If a cell in a car's battery fails, its gas must leave through a closed line. Each of the two cell rows has a gas duct with a spout; this part joins both spouts to one hose. Sizes are from the spouts' tips.

- Spouts: 16 mm outside, parallel, level and 138 mm apart. Each row can sit up to 0.8 mm forward or back.
- Outlet: toward the near side, at right angles to the spouts. Its axis is 36 mm in front of their tips, and its mouth 19 mm beyond the near spout's axis. A 16 mm hose connector goes 10 mm in.
- Spring band clips, 6 mm wide, close each joint on an outside diameter of 20 mm.
- A shield stands 48 mm in front of the tips.
- Gas: about 0.1 bar, through at least 120 mm² everywhere.
- It must seal from -30 to 50 °C.
- 200,000 a year.

Two rigid spouts that can shift against each other call for a flexible link. EPDM stays elastic at -30 °C, and moulding forms all three branches in one piece, so only the three push-on joints can leak.

A main tube, 21 mm outside and closed at its far end, runs across both spouts. Two branches of 20 mm reach back to them. Between main tube and spout tip, each branch has about 25 mm of free rubber to take up the rows' 0.8 mm.

The sockets are 15 mm wide and 10 mm deep. They stretch by 1 mm over a 16 mm spout, so they seal even before the clips go on. The pressure pushes each joint off with only 0.01 MPa x 201 mm² = 2 N.

Behind the sockets the branches narrow to 13 mm, which stops the spout and leaves 133 mm² for gas. The main bore is 13.5 mm. The tube's front stands 46.5 mm from the tips, inside the shield.

CAD program (build123d, mm):

```python
"""Vent manifold. The origin is on the main tube's axis, midway between the spouts. Their tips are at x = 36, and the outlet points to -Y."""

from build123d import *

STRETCH = 1
ORIGIN = [(0, 0)]
CUT = Mode.SUBTRACT
MANIFOLD_X, MANIFOLD_END, SPOUT_D, SPOUT_BORE = -307, -88, 16, 13  # the main tube's axis (x) and mouth (y) as placed in the battery; a spout's outside and bore
HOSE_D = SPOUT_D + 4
HOSE_GRIP = 10
STACK_HALF, STACK_X, ROWS = 252, 11, (-69, 69)  # in the battery: half a cell row's length without its end plates, the rows' middle (x), and the spouts' axes (y)
SPOUT_L = 30
SPOUT_TIP = STACK_X - STACK_HALF - SPOUT_L


def at_x(x):
    return Plane.YZ.offset(x)


def at_y(y):
    return Plane.XZ.offset(-y)


def circles(plane, places, diameter):
    with BuildSketch(plane) as sketch:
        with Locations(*[p[:2] for p in places]):
            Circle(diameter / 2)
    return sketch.sketch


branches, reach, far = [(y, 0) for y in ROWS], SPOUT_TIP + HOSE_GRIP - MANIFOLD_X, ROWS[1] + 10
with BuildPart() as manifold:
    extrude(circles(at_y(far), ORIGIN, HOSE_D + 1), far - MANIFOLD_END - HOSE_GRIP)
    extrude(circles(at_y(MANIFOLD_END), ORIGIN, HOSE_D), -HOSE_GRIP)
    extrude(circles(at_x(0), branches, HOSE_D), reach)
    extrude(circles(at_y(far - 3), ORIGIN, SPOUT_BORE + 0.5), far - MANIFOLD_END, mode=CUT)
    extrude(circles(at_x(0), branches, SPOUT_BORE), reach, mode=CUT)
    extrude(circles(at_x(reach), branches, SPOUT_D - STRETCH), -HOSE_GRIP, mode=CUT)
    extrude(circles(at_y(MANIFOLD_END), ORIGIN, SPOUT_D - STRETCH), -HOSE_GRIP, mode=CUT)

result = manifold.part
```
